This cap (400 a year) joins a gripper's steel finger to its 33 mm cylinder and must be light, as the head moves fast. From its rear face, which meets the cylinder: a 14.9 mm spigot enters 2 mm, and six M2.5 x 10 screws on a 28 mm circle, at 45, 90 and 135° to either side of the finger, must enter the cylinder by 4 mm; the finger's tang is 8 mm thick, lies 12.5 mm from the axis, takes M3 x 8 screws from outside at 6 and 14 mm, whose tips must stay 8.4 mm from the axis, and hooks outward by 3 mm behind a face at 2 mm. The cap goes on from behind and then 3.2 mm sideways, past a 13 mm rod collar standing from 10.2 to 12.8 mm; it carries 63 N of jaw pull and a 50 N side knock 70 mm ahead.

Aluminium 6061-T6 saves weight, and the shape starts as a turned ring with a 15 mm bore. The full flange is only 10 mm long, so it ends behind the rod collar and the cap can move sideways onto the finger.

Ahead of the flange only a boss remains, 15 mm wide and reaching 18.5 mm, because just the tang needs support there. A broached keyway, 8.1 mm wide with its floor 12.5 mm from the axis, holds the tang square. A slot 2 mm deep in the rear face takes the hook, which carries the jaw's pull directly instead of leaving it to the screws.

The M3 heads sit on spot faces 16.4 mm from the axis, so 8 mm screws end at 8.4 mm. The six M2.5 heads sit in milled pockets on a 6 mm floor, which leaves 4 mm of a 10 mm screw for the cylinder. The pockets open through the rim.

CAD program (build123d, mm):

```python
"""Cap. Its boss lies toward +x. The tang of the finger, here called the nose, sits in the keyway and hooks into the slot of the rear face."""

from math import cos, radians, sin
from build123d import *

BODY_D = 33
EDGE = 0.3                                  # edge breaks and lead-ins
RIM_EDGE = 0.5
SPIGOT_D = 15
FLANGE_L, CAP_L = 10, 18.5
BOSS_W, BOSS_FROM, BOSS_EDGE = 15, 5, 0.8   # BOSS_FROM: its inner face, from the axis
BOLT_CIRCLE, BOLT_STEP = 28, 45
BOLT_ANGLES = [side * BOLT_STEP * k for side in (1, -1) for k in (1, 2, 3)]
POCKET_W, POCKET_FLOOR = 5, 6
SMALL_CLEAR = 2.9
HOOK_SLOT_W, HOOK_SLOT_DEPTH = 11, 2
TANG_SEAT, KEYWAY_W = 12.5, 8.1             # the keyway's floor, from the axis, and its width
NOSE_CLEAR = 3.4
NOSE_SCREWS_AT = (6, 14)
SPOT_D, SPOT_FLOOR = 6, 16.4                # SPOT_FLOOR: from the axis; the M3 x 8 screws end at 8.4


def step(point, length, angle):
    """The point that lies so far from another, at that angle."""
    return (point[0] + length * cos(radians(angle)), point[1] + length * sin(radians(angle)))


def outline(corners, plane=Plane.XY):
    """A sketch through corners (x, y), or (x, y, radius) where rounded."""
    with BuildSketch(plane) as sketch:
        with BuildLine():
            Polyline([corner[:2] for corner in corners], close=True)
        make_face()
        for x, y, radius in (corner for corner in corners if len(corner) == 3):
            fillet(sketch.vertices().sort_by_distance((x, y, 0))[0], radius)
    return sketch.sketch


BOLTS = [step((0, 0), BOLT_CIRCLE / 2, angle) for angle in BOLT_ANGLES]

r, bore = BODY_D / 2, SPIGOT_D / 2
section = [(bore + EDGE, 0), (r - EDGE, 0), (r, EDGE), (r, CAP_L - BOSS_EDGE), (r - BOSS_EDGE, CAP_L), (bore, CAP_L), (bore, EDGE)]
rim_edge = [(r - RIM_EDGE, FLANGE_L), (r, FLANGE_L), (r, FLANGE_L - RIM_EDGE)]
with BuildPart() as cap:
    revolve(outline(section, Plane.XZ), Axis.Z)
    with BuildSketch(Plane.XY.offset(FLANGE_L)):
        Circle(BODY_D)
        with Locations((BOSS_FROM, 0)):
            Rectangle(r, BOSS_W, align=(Align.MIN, Align.CENTER), mode=Mode.SUBTRACT)
    extrude(amount=CAP_L, mode=Mode.SUBTRACT)
    revolve(outline(rim_edge, Plane.XZ.rotated((0, 0, BOLT_STEP))), Axis.Z, 360 - 2 * BOLT_STEP, mode=Mode.SUBTRACT)
    with BuildSketch(Plane.XY.offset(POCKET_FLOOR)):
        for bolt, angle in zip(BOLTS, BOLT_ANGLES):
            with Locations(step(bolt, POCKET_W / 2, angle)):
                SlotCenterToCenter(POCKET_W, POCKET_W, rotation=angle)
    extrude(amount=CAP_L, mode=Mode.SUBTRACT)
    with Locations([(x, y, POCKET_FLOOR) for x, y in BOLTS]):
        Hole(SMALL_CLEAR / 2, POCKET_FLOOR)
    with BuildSketch():
        Rectangle(TANG_SEAT, KEYWAY_W, align=(Align.MIN, Align.CENTER))
    extrude(amount=CAP_L, mode=Mode.SUBTRACT)
    with BuildSketch():
        Rectangle(BODY_D, HOOK_SLOT_W, align=(Align.MIN, Align.CENTER))
    extrude(amount=HOOK_SLOT_DEPTH, mode=Mode.SUBTRACT)
    with Locations(Plane.YZ.offset(r)):
        with Locations([(0, at) for at in NOSE_SCREWS_AT]):
            CounterBoreHole(NOSE_CLEAR / 2, SPOT_D / 2, r - SPOT_FLOOR, r - bore)

result = cap.part
```
